We need 800 housings a year, two for each cryostat microtome, and each seats a pair of 6002 ball bearings for a belt-driven 15 mm shaft in the insulated wall between a chamber as cold as −35 °C and a room as warm as 35 °C. Measured outward from the inner face of a 4 mm steel plate with a 44.2 mm bore, the bearing pair reaches from −30 to +6 mm; the outer rings are 32 mm across, and each carries a 36.7 mm snap ring whose inward face lies 3.2 mm from the pair's end. Three M5 × 10 screws come through the plate from outside at radius 31 mm, the chamber's liner is 35 mm behind the plate, and the worst loads are 50 N from the hand at +126 mm together with 168 N of belt pull at +23 mm.

The two bearings must line up and stay put endwise. A plain bore of 31.99 mm runs straight through, so both seats come from one cut. The housing is 29.6 mm long, exactly the distance between the snap rings' inward faces, so the rings locate the pair and no inner shoulder is needed.

It is turned from aluminium, then tapped. A 2.8 mm spigot centres it in the plate's bore. The 74 mm flange behind the plate is 6 mm thick, which gives the M5 screws 7.5 turns and uses their full reach.

The bearings' centres are 27 mm apart, so the outer one carries (50 × 151.5 + 168 × 48.5) / 27 = 580 N. Spread over 32 × 5.8 mm of seat, that is about 3 MPa, and the 6 mm wall has ample strength. The inner end stays 8 mm clear of the cold liner.

The model, in CadQuery:

```python
"""Bearing housing."""

from math import cos, radians, sin
import cadquery as cq


def polar(r, angle):
    return r * cos(radians(angle)), r * sin(radians(angle))


HOUSING_HOLES = [polar(31, a) for a in (90, 210, 330)]
BEARING_SEAT = 31.99  # 32 M7, for 6002
BEARING_SPAN, SNAP_RING = 36, (2.1, 3.2)  # over a pair; the faces of the ISO 464 snap ring, from the bearing's face
SEAT_HALF = BEARING_SPAN / 2 - SNAP_RING[1]


def about(half, middle=0):
    return middle - half, middle + half


inner, outer = about(SEAT_HALF, -12)

flange = (
    cq.Workplane("XY")
    .circle(74 / 2)
    .pushPoints(HOUSING_HOLES)
    .circle(5 / 2)
    .extrude(-6)
)

result = (
    cq.Workplane("XY", origin=(0, 0, inner))
    .circle(44 / 2)
    .extrude(outer - inner)
    .faces("<Z or >Z")
    .edges()
    .chamfer(0.4)
    .union(flange)
    .faces(">Z")
    .workplane(origin=(0, 0, 0))
    .hole(BEARING_SEAT)
)
```
